A small inspection hatch in a sheet steel cover swings on two hidden pins, 4 mm thick and 20 long, one at its lower and one at its upper end. Each pin needs a holder on the back of the cover that grips it firmly and lets 8 mm of it stand out toward the hatch; the pins are put in last, with the hatch already in its opening. The pins' axis runs 7.5 mm behind the cover's back, and the opening's edge lies 1.5 mm below the hatch and 1.5 above it. The hatch weighs 0.23 kg, rests on the lower holder and is opened with a finger. Both holders should be the same piece, 80 a year.

Sawn from S235 flat bar, the lug is a plain block of 20 x 15 x 12 mm that is welded to the steel cover. Strength isn't the question with 2 N of hatch on it; it has to hold the pin straight and give the weld enough length.

The hole is in the middle of the 15 mm depth, which puts the axis 7.5 mm behind the cover and leaves 5.5 mm of steel on each side. It is reamed 0.02 mm under the pin's 4 mm, for a press fit. As it goes right through, the pin can be pressed in from the far end once the hatch is in place. Of its 20 mm, 12 stay in the lug and 8 stand out toward the hatch.

The block is symmetrical, so one piece serves above and below. At the lower end 10.5 mm of its height lies on the cover.

The part in OpenSCAD (millimetres):

```openscad
// Hatch lug. The origin is on the pin's axis, at the lug's lower end; the cover's back is at y = -7.5.

$fn = 96;

eps = 0.01;

PRESS = 0.02;
SHEET = 1.5;
HATCH_PIVOT_Y = 9;
HATCH_PIN = 4;
HATCH_LUG_H = 12;

LUG_W = 20;
LUG_BACK = 7.5;

difference() {
    translate([-LUG_W / 2, SHEET - HATCH_PIVOT_Y, 0])
        cube([LUG_W, LUG_BACK - (SHEET - HATCH_PIVOT_Y), HATCH_LUG_H]);
    translate([0, 0, -eps])
        cylinder(d = HATCH_PIN - PRESS, h = HATCH_LUG_H + 2 * eps);
}
```
